Two sprung struts throw this part from one stop to the other, and it slides the contact carrier of a 32 A switch. Datum: pivot axis, z 0 on the housing's floor.
- Pivot: a 13 mm journal on a cam. The cam's hub is up to 16 mm across, and its two arms, 3.8 mm wide, reach 11.4 mm from the axis. Cam and struts fill z 0.1 to 7.3 round it; the tray above begins at z 9.5.
- Struts: their ends have 2.1 mm grooves, 27.6 mm from the axis, and push outward with 20 to 47 N each. At the stops they lie 17° either side of x.
- Stops: flat faces at y ±14.6, from x ±17.7 to ±25.3.
- Carrier: a 4.2 mm slot, x 6.3 to 11, z 11.6 to 14.5, to be moved 5.3 mm along y.
- Turning load: up to 0.5 N·m.
- Assembly: pressed on along the axis, it must hold cam and struts together until the knob is fitted.
- 50,000 a year, −25 to +40 °C.

The struts push outward, so the rocker is built as a shallow cup that surrounds them. A 2 mm plate runs over the top and a 1.6 mm wall goes round the edge. It is injection moulded in glass-filled nylon for stiffness.

The outline is a long hexagon. Its flanks are inclined at 17°, so each lies flat on its stop at the end of the swing and does not hit with a corner.

A 34° swing has to give 5.3 mm, so the crank pin stands 5.3 / (2 x sin 17°) = 9 mm from the axis. The pin is 4 mm thick. At 0.5 N·m it pushes with 500 / 8.6 = 58 N, about 3.65 mm above the plate: 58 x 3.65 / 6.3 mm³ = 34 MPa at its root.

Round noses of 1 mm radius sit in the struts' grooves. Their ends are tapered, so the struts slide on as the rocker is pressed down. Four inner ribs stop the cam's arms until the knob holds them.

CAD program (CadQuery, mm):

```python
"""Rocker. The housing's floor, the brief's z 0, is at z = MECH_Z = 12.5 here."""

import math

import cadquery as cq

DRAFT, PLAY, RIB, WALL = 0.6, 0.1, 1.6, 2
SIDES = (-1, 1)
WEB = 1.3
HOUSING_Z = 10.5
MECH_Z = HOUSING_Z + WALL
TRAY_Z = 22
ROCKER_Z = TRAY_Z - PLAY - WALL
JOURNAL_D = 13
CAM_HUB = 16
SWING, ROCKER_R, ROCKER_END, ROCKER_SIDE, NOSE_R = 34, 27.6, 30.4, 14.6, 1
CRANK_R, PIN_D, PIN_Z = 9, 4, 27


def level(z):
    return cq.Workplane("XY", origin=(0, 0, z))


def lozenge(inset):
    """Outline of the rocker: each flank lies along x when it meets its stop."""
    angle = math.radians(SWING / 2)
    x = ROCKER_END - inset
    peak = (ROCKER_SIDE - inset) / math.cos(angle)
    y = peak - x * math.tan(angle)
    points = [(x, -y), (x, y), (0, peak), (-x, y), (-x, -y), (0, -peak), (x, -y)]
    return cq.Sketch().polygon(points).vertices().fillet(2.2 - inset)


low, high = MECH_Z + PLAY, TRAY_Z - PLAY
rocker = level(low).placeSketch(lozenge(0)).extrude(high - low, taper=DRAFT)
rocker = rocker.cut(level(low).placeSketch(lozenge(RIB)).extrude(ROCKER_Z - low, taper=DRAFT))

# noses on which the struts rock
nose_h = ROCKER_Z - low - NOSE_R
noses = [(i * ROCKER_R, 0) for i in SIDES]
rocker = rocker.union(level(ROCKER_Z).pushPoints(noses).circle(NOSE_R).extrude(-nose_h))
rocker = rocker.union(
    level(ROCKER_Z)
    .pushPoints([(i * (ROCKER_R + WALL / 2), 0) for i in SIDES])
    .rect(WALL, WEB)
    .extrude(-nose_h)
)
rocker = rocker.union(
    level(low + NOSE_R).pushPoints(noses).circle(NOSE_R).extrude(-NOSE_R, taper=30)
)  # lead-ins

# stop the cam's arms until the knob is in
y0, y1 = CAM_HUB / 2 + 0.3, ROCKER_SIDE - 1
rocker = rocker.union(
    level(ROCKER_Z)
    .pushPoints([(i * (1.3 + RIB / 2), j * (y0 + y1) / 2) for i in SIDES for j in SIDES])
    .rect(RIB, y1 - y0)
    .extrude(low - ROCKER_Z, taper=DRAFT)
)

rocker = rocker.cut(level(ROCKER_Z).circle(JOURNAL_D / 2 + PLAY).extrude(high - ROCKER_Z))
rocker = rocker.union(level(high).center(CRANK_R, 0).circle(PIN_D / 2).extrude(PIN_Z - high))

result = rocker
```
